This piece seats an aluminium centrifuge rotor on its motor shaft, and is mounted and removed daily. Heights are from the base of the shaft's cone.

- Shaft: cone 18 mm at its base, 50 degrees included, 7.5 mm high, with an M6 stud above. The rotor must lift off without jacking.
- Rotor body: flat underside at 6 mm, with a 22 H6 bore running 10.5 mm up from it. The bore's mouth has a 0.6 mm chamfer.
- Clamp nut: a 10 mm pilot comes down inside to 14.3 mm.
- A screwed ring below, 42 mm bore, can hold an edge up against the body. Its recess is 44.04 mm across, its floor at 4.5 mm, with a slightly round corner.

The clamp presses body and cone together with 4.2 kN, at worst 6.4 kN. Torque is 1 N m at 14,000 rpm. The piece must stay seated from -11 C to the autoclave's 121 C. We need 3,000 a year.

Daily mounting would bruise a soft cone, so the sleeve is 420 stainless, turned, hardened, then ground on seat and cone in one holding to keep them concentric. The 25 degree half angle frees itself up to a friction of 0.46.

The seat is 22.04 mm, js5, which gives 0.022 to 0.044 mm of interference. At 121 C the aluminium bore grows 0.029 mm more than the steel, so the loosest fits let go. A flange 44 mm across and 1.5 mm thick answers that: the ring holds its edge against the body, and in use the clamp presses the body on it. A 0.4 mm chamfer clears the corner of the recess.

The 11 mm throat leaves 0.5 mm round the nut's pilot. The top end tapers by 0.3 mm over 1 mm to start the press.

The model, in FreeCAD:

```python
"""Hub sleeve. The base of the shaft's cone, from which the brief counts heights, is at z = 9 here."""

from math import cos, radians, sin, sqrt, tan

import FreeCAD as App
import Part
from FreeCAD import Vector

WEB_Z = 15
SEAT_D = 22
EDGE, ROOT = 0.3, 0.5
BOSS_D, BOSS_Z, BOSS_EDGE, CONE_D, CONE_LEAD = 27.5, 9, 1, 18, 0.5
CONE_ANGLE, THROAT_D = 25, 11  # half angle: the cone lets go by itself even when dry, up to a friction of 0.46
CONE_Z = BOSS_Z + (CONE_D - THROAT_D) / 2 / tan(radians(CONE_ANGLE))
FLANGE_D, FLANGE_T = 44, 1.5  # the screwed ring holds its edge to the body's underside, also when the fit is hot
FLANGE_EDGE = 0.4  # a chamfer that clears the round corner of the ring's recess
SLEEVE_Z, SHRINK = 25, 0.04  # top end and interference


def polyline(*points):
    """Straight edges through (radius, height) points on the XZ plane."""
    return Part.makePolygon([Vector(r, 0, z) for r, z in points]).Edges


def arc(*points):
    """An arc through three (radius, height) points on the XZ plane."""
    return Part.Arc(*[Vector(r, 0, z) for r, z in points]).toShape()


def sleeve_section():
    seat_r, flange_z = (SEAT_D + SHRINK) / 2, WEB_Z - FLANGE_T
    cone_r, boss_r, flange_r, throat_r = CONE_D / 2, BOSS_D / 2, FLANGE_D / 2, THROAT_D / 2
    angle = radians(CONE_ANGLE)
    mid = ROOT * (1 - sqrt(0.5))  # from a root corner to the middle of its arc, along each axis

    lead = (cone_r - CONE_LEAD * sin(angle), BOSS_Z + CONE_LEAD * cos(angle))
    boss_root = (boss_r, flange_z - ROOT)
    flange_root = (boss_r + ROOT, flange_z)
    web_root = (seat_r + ROOT, WEB_Z)
    seat_root = (seat_r, WEB_Z + ROOT)

    edges = polyline(lead, (cone_r + CONE_LEAD, BOSS_Z), (boss_r - BOSS_EDGE, BOSS_Z),
                     (boss_r, BOSS_Z + BOSS_EDGE), boss_root)
    edges.append(arc(boss_root, (boss_r + mid, flange_z - mid), flange_root))
    edges += polyline(flange_root, (flange_r - FLANGE_EDGE, flange_z), (flange_r, flange_z + FLANGE_EDGE),
                      (flange_r, WEB_Z), web_root)
    edges.append(arc(web_root, (seat_r + mid, WEB_Z + mid), seat_root))
    edges += polyline(seat_root, (seat_r, SLEEVE_Z - 1), (seat_r - EDGE, SLEEVE_Z),
                      (throat_r, SLEEVE_Z), (throat_r, CONE_Z), lead)
    return Part.Face(Part.Wire(edges))


section = sleeve_section()
sleeve = section.revolve(Vector(0, 0, 0), Vector(0, 0, 1), 360)

result = sleeve
Part.show(result)
```
